Users sit close to a pair of turning rope drums, and their sleeves and hair must be kept out. Design the guard for one side of the drive. The same guard should fit the opposite side.

Datum is the drums' axis and the arm's mid-plane. Inside, steel weights sweep to a radius of 146 mm and stand out to 61.5 mm from the mid-plane; their outer edge is bevelled by 5 mm. The guard may start 15 mm from the mid-plane.

Three spacers with M4 threads end 76.5 mm from the mid-plane: one 27 mm below the axis, two 88 mm below and 26 mm to either side. A motor of 54 mm diameter, centred 129 mm below the axis, sticks out past the guard. Its leads pass 47 mm either side of centre. The drive stands on a floor 90 mm wide, whose top lies 148 mm below the axis and which reaches 41.5 mm out from the mid-plane with its side plate.

Technicians want to check the ropes without taking anything off. 48 a year.

A large shallow shell that must be seen through, at 48 a year, suits vacuum forming in clear PETG over one simple tool.

The shell is a round dome of 158 mm radius at the rim, 62.5 mm deep and on average 2 mm thick. Forming stretches the sheet to about 1.6 times its area, so it starts as 3 mm sheet. Its sides lean 4° so that it comes off the tool, and a 32 mm bend joins them to the flat face, where a sharp corner would draw thin. With the weights' bevelled edge, the nearest point inside is still over 5 mm clear.

The rim stands 16 mm from the arm's mid-plane. The flat face rests on the three spacers, held by M4 screws through 4.5 mm holes.

Below, a cut-out 100 mm wide starts 100 mm under the axis. It clears the motor's top by 2 mm and the floor by 5 mm at each side, and lets the leads out beside the motor. It is routed after forming. The shape is the same left and right of its centre line, so one guard fits either side.

The shell alone would not keep all sleeves and hair out. The cut-out leaves 23 mm open on either side of the motor, and between the two guards' rims a slot of 32 mm stays open for the arm. Soft brush strips on the outside close both. Along both sides of the cut-out, 40 mm bristles close round the motor and the leads. Round the rim, bristles stand 20 mm past the edge, so that those of the two guards overlap by 8 mm, and they give way to the arm. The strips are bought with a flexible, self-adhesive back, which follows the rim and the bend and needs no holes, and are stuck on after routing. Fine nylon bristles keep their drag on the arm low.

CAD program (CadQuery, mm):

```python
"""Drive cover. The origin lies on the drums' axis in the plane of the rim, 16 mm from the arm's mid-plane; z points outward and y up."""

from math import cos, radians, tan
import cadquery as cq

CLEAR = {2.5: 2.9, 3: 3.4, 4: 4.5, 5: 5.5, 6: 6.6, 8: 9}
F6001 = (12, 28, 8, 30.5, 1.5)
DRUM_T = 16
HUB_T = 22
SHIM = 1
ELBOW_DRUM_Y = HUB_T / 2 + SHIM + F6001[4] + DRUM_T / 2
SIDE_IN = ELBOW_DRUM_Y + DRUM_T / 2 + 2 * F6001[4] + SHIM
SIDE_T = 8
SIDE_OUT = SIDE_IN + SIDE_T
COVER_R, COVER_RIM, COVER_WALL, COVER_BEND, COVER_DRAFT, SPACER_L = 158, 16, 2, 32, 4, 35
COVER_H = SIDE_OUT + SPACER_L + COVER_WALL - COVER_RIM
COVER_SCREWS, COVER_CUT, CUT_CORNER = [(0, -27), (-26, -88), (26, -88)], (50, -100), 10  # the cut-out's half width and top


def dome(inset):
    """The cover's outer form, or the form that lies inset inside it."""
    slope, r = tan(radians(COVER_DRAFT)), COVER_R - inset / cos(radians(COVER_DRAFT))
    height = COVER_H - inset
    return (
        cq.Workplane("XZ")
        .polyline([(0, 0), (r, 0), (r - height * slope, height), (0, height)])
        .close()
        .revolve(360, (0, 0, 0), (0, 1, 0))
        .faces(">Z")
        .edges()
        .fillet(COVER_BEND - inset)
    )


cutout = (
    cq.Workplane("XY", origin=(0, COVER_CUT[1] - COVER_R / 2, 0))
    .box(2 * COVER_CUT[0], COVER_R, COVER_H, centered=(True, True, False))
    .edges("|Z")
    .fillet(CUT_CORNER)
)

part = (
    dome(0)
    .cut(dome(COVER_WALL))
    .cut(cutout)
    .copyWorkplane(cq.Workplane("XY", origin=(0, 0, COVER_H)))
    .pushPoints(COVER_SCREWS)
    .hole(CLEAR[4], COVER_WALL)
)

# Bought brush strips are stuck on outside after routing: 40 mm bristles along both sides of the cut-out, and bristles that stand 20 mm past the rim
result = part
```
